A robot arm's first joint stands on this pedestal. Its lower face is the datum. It stands on a steel flange with six M10 threads on a 210 mm circle, starting on the x axis, and two 8 mm dowels on the same circle at ±90°, standing 10 mm proud. The joint's bearing ring sits at 126 mm: a 116 mm land, a 70 mm pilot, eight M8 screws on a 96 mm circle from 22.5°, and a 6 mm dowel at 48 mm radius and 0°, on the x axis. Above 107 mm, silicone rings need a 174 mm seat. Power wires and an air hose rise through the middle. The joint tilts or twists the foot with up to 840 N·m. The M10 bolts are tightened from above with the joint in place. Indoor use; 200 a year.

Nearly everything here is round about one axis, so I turn it from 6061 billet, hollow side first. The body narrows from 240 mm at the flange to 180 mm at the neck. A 164 mm hollow leaves room for the cables and an 8 mm neck wall, where 840 N·m gives only about 5 N/mm².

The top is 20 mm thick, so the M8 threads run through it with 2.5 diameters of length. Six pockets are milled down to a 20 mm seat, so that the M10 heads can be reached beside the neck; about 12 mm of wall stays between pocket and hollow. Tilting loads the worst bolt with 2 × 840 / (6 × 0.105) = 2.7 kN.

One dowel enters a round hole, the other an 8 × 10 mm slot that points at the first. That fixes position and angle without asking for an exact spacing. Indoors the aluminium needs no coating.

CAD program (CadQuery, mm):

```python
"""Arm foot."""

import math
import cadquery as cq

CLEAR = {3: 3.4, 4: 4.5, 5: 5.5, 6: 6.6, 8: 9, 10: 11, 12: 13.5}
LEAD = 0.5  # lead-in chamfer
FOOT_H = 126
# the large joint
d, cross_bore = 180, 70
out_d, out_pcd, out_screw, out_n, dowel = 116, 96, 8, 8, 6
BOLT_START = 22.5
BASE_SEAM_GAP = 13
FOOT_RING = 6
SEAM_WALL = 3
FOOT_D, FOOT_PCD, FOOT_SEAT, FOOT_TOP = 240, 210, 20, 20
FOOT_PIN, FOOT_PIN_DEEP, FOOT_SLOT = 8, 12, 10  # one dowel stands in a hole, the other in a slot that points at it


def circle(n, pcd, start=0):
    return [(pcd / 2 * math.cos(math.radians(start + 360 * k / n)), pcd / 2 * math.sin(math.radians(start + 360 * k / n))) for k in range(n)]


FOOT_DOWELS = circle(2, FOOT_PCD, 90)

r, neck, bolt = FOOT_D / 2, d / 2, FOOT_PCD / 2
seat, seam_z = neck - SEAM_WALL, FOOT_H - BASE_SEAM_GAP - FOOT_RING

# The top is the face that a joint's output is screwed to: a land for the bearing's inner ring, a seat for the seam ring, pilot, threads and dowel.
foot = (
    cq.Workplane("XZ")
    .polyline([
        (82, 0), (r - 1, 0), (r, 1), (r, 24), (neck, 94),
        (neck, seam_z), (seat, seam_z), (seat, FOOT_H - 1), (out_d / 2, FOOT_H - 1), (out_d / 2, FOOT_H),
        (cross_bore / 2 + LEAD, FOOT_H), (cross_bore / 2, FOOT_H - LEAD), (cross_bore / 2, FOOT_H - FOOT_TOP),
        (82, FOOT_H - FOOT_TOP),
    ])
    .close()
    .revolve(360, (0, 0), (0, 1))
)
foot = foot.edges("%CIRCLE").filter(lambda e: round(e.Center().z, 3) in (24, 94)).fillet(48)
foot = (
    foot.edges("%CIRCLE")
    .filter(lambda e: abs(e.Center().z - (FOOT_H - FOOT_TOP)) < 0.01 and abs(e.radius() - 82) < 0.01)
    .fillet(12)
)

top = cq.Workplane("XY", origin=(0, 0, FOOT_H))
foot = foot.cut(top.pushPoints(circle(out_n, out_pcd, BOLT_START)).circle(out_screw / 2).extrude(-FOOT_TOP - 1))
foot = foot.cut(top.center(out_pcd / 2, 0).circle(dowel / 2).extrude(-FOOT_TOP - 1))

pocket = (
    cq.Workplane("XY", origin=(0, 0, FOOT_SEAT))
    .polyline([(bolt - 16, 0), (bolt + 24, -38), (bolt + 24, 38)])
    .close()
    .extrude(FOOT_H - FOOT_SEAT)
    .edges("|Z")
    .edges("<X")
    .fillet(11)
)
for k in range(6):
    foot = foot.cut(pocket.rotate((0, 0, 0), (0, 0, 1), 60 * k))
foot = foot.cut(cq.Workplane("XY").pushPoints(circle(6, FOOT_PCD)).circle(CLEAR[10] / 2).extrude(FOOT_SEAT))

pin_hole = (
    cq.Workplane("XZ", origin=(*FOOT_DOWELS[0], 0))
    .polyline([(0, 0), (FOOT_PIN / 2, 0), (FOOT_PIN / 2, FOOT_PIN_DEEP), (0, FOOT_PIN_DEEP + 0.3 * FOOT_PIN)])
    .close()
    .revolve(360, (0, 0), (0, 1))
)
pin_slot = cq.Workplane("XY").pushPoints([FOOT_DOWELS[1]]).slot2D(FOOT_SLOT, FOOT_PIN, 90).extrude(FOOT_PIN_DEEP)
foot = foot.cut(pin_hole).cut(pin_slot)

result = foot
```
